- Connects one end of a row of AA cells in a toy to a soldered lead; 0.4 A, 1.4 A at the start.
- One sits at a plus end, one at a minus end.
- Datum: the battery well's floor and end wall, mm.
- Plastic guides on the end wall form a channel 11 high, open at the top. It is 11.1 wide and 0.45 deep at the floor; draft makes it 11.3 wide and 0.7 deep at the top.
- Gap between the guides' lips: 6.3 at the floor and 6.5 at the top at the plus end, 8.9 and 9.1 at the minus end.
- Cell axis: 7.15 above the floor.
- Plus end: the guides' lips stand 1.7 from the wall. A pip at least 1 long must touch the contact; a reversed cell's flat end, stopped by the lips, must not.
- Minus end: a coil spring, 3.8 inside, is soldered on and presses with about 6 N.
- The lead is soldered behind the floor, which is 1.5 thick with a slot 3.6 x 1.1 at the wall.
- It must stay put when cells are changed.
- 200,000 a year.

A flat plate with one raised button serves both ends, so one stamping tool is enough. It is 0.3 mm DC01 steel; nickel keeps the surface clean and takes solder.

The plate is 11 mm wide and 14 mm high and slides down the channel. It rests on the end wall, so the spring's 6 N doesn't bend it. A barb on each edge, 0.23 mm proud, bites into the guides and keeps it down.

The button sits on the cell's axis and rises 0.8 mm, so its top is 1.1 mm from the wall. That is about 0.6 mm behind the lips: a 1 mm pip reaches it, a flat end doesn't. At the minus end its 3.6 mm foot centres the 3.8 mm spring for soldering.

A tag, 3 mm wide and 4.5 mm long, passes the floor's slot and stands out 3 mm behind it. Its 1.2 mm hole holds the wire while it is soldered. Rounded corners keep the plate from catching as it slides in.

The part in CadQuery (millimetres):

```python
"""End contact, lying flat: y = 0 is the well's floor, z = 0 its end wall."""

import cadquery as cq

CELL_D = 14.3
CONTACT_T, CONTACT_W, CONTACT_H, BUTTON_D, BUTTON_H = 0.3, 11, 14, 2, 0.8
TAG_W, TAG_L, TAG_HOLE, CONTACT_CORNER = 3, 4.5, (-3.1, 1.2), 0.5
BARB = [(0, 6), (0.23, 8), (0, 8.2)]  # on each edge of a contact; it bites into the guide


def rectangle(x0, x1, y0, y1, r):
    return (
        cq.Workplane("XY")
        .box(x1 - x0, y1 - y0, CONTACT_T, centered=False)
        .translate((x0, y0, 0))
        .edges("|Z")
        .fillet(r)
    )


half = CONTACT_W / 2
plate = rectangle(-half, half, 0, CONTACT_H, CONTACT_CORNER)
for side in (-1, 1):
    barb = cq.Workplane("XY").polyline([(side * (half + u), v) for u, v in BARB]).close().extrude(CONTACT_T)
    plate = plate.union(barb)

tag = rectangle(-TAG_W / 2, TAG_W / 2, -TAG_L, 1, CONTACT_CORNER)
tag_hole = cq.Workplane("XY").center(0, TAG_HOLE[0]).circle(TAG_HOLE[1] / 2).extrude(CONTACT_T)
plate = plate.union(tag).cut(tag_hole)

button = cq.Workplane(
    obj=cq.Solid.makeCone(BUTTON_D / 2 + BUTTON_H, BUTTON_D / 2, BUTTON_H, pnt=cq.Vector(0, CELL_D / 2, 0))
)
plate = plate.union(button.translate((0, 0, CONTACT_T))).cut(button)

result = plate
```
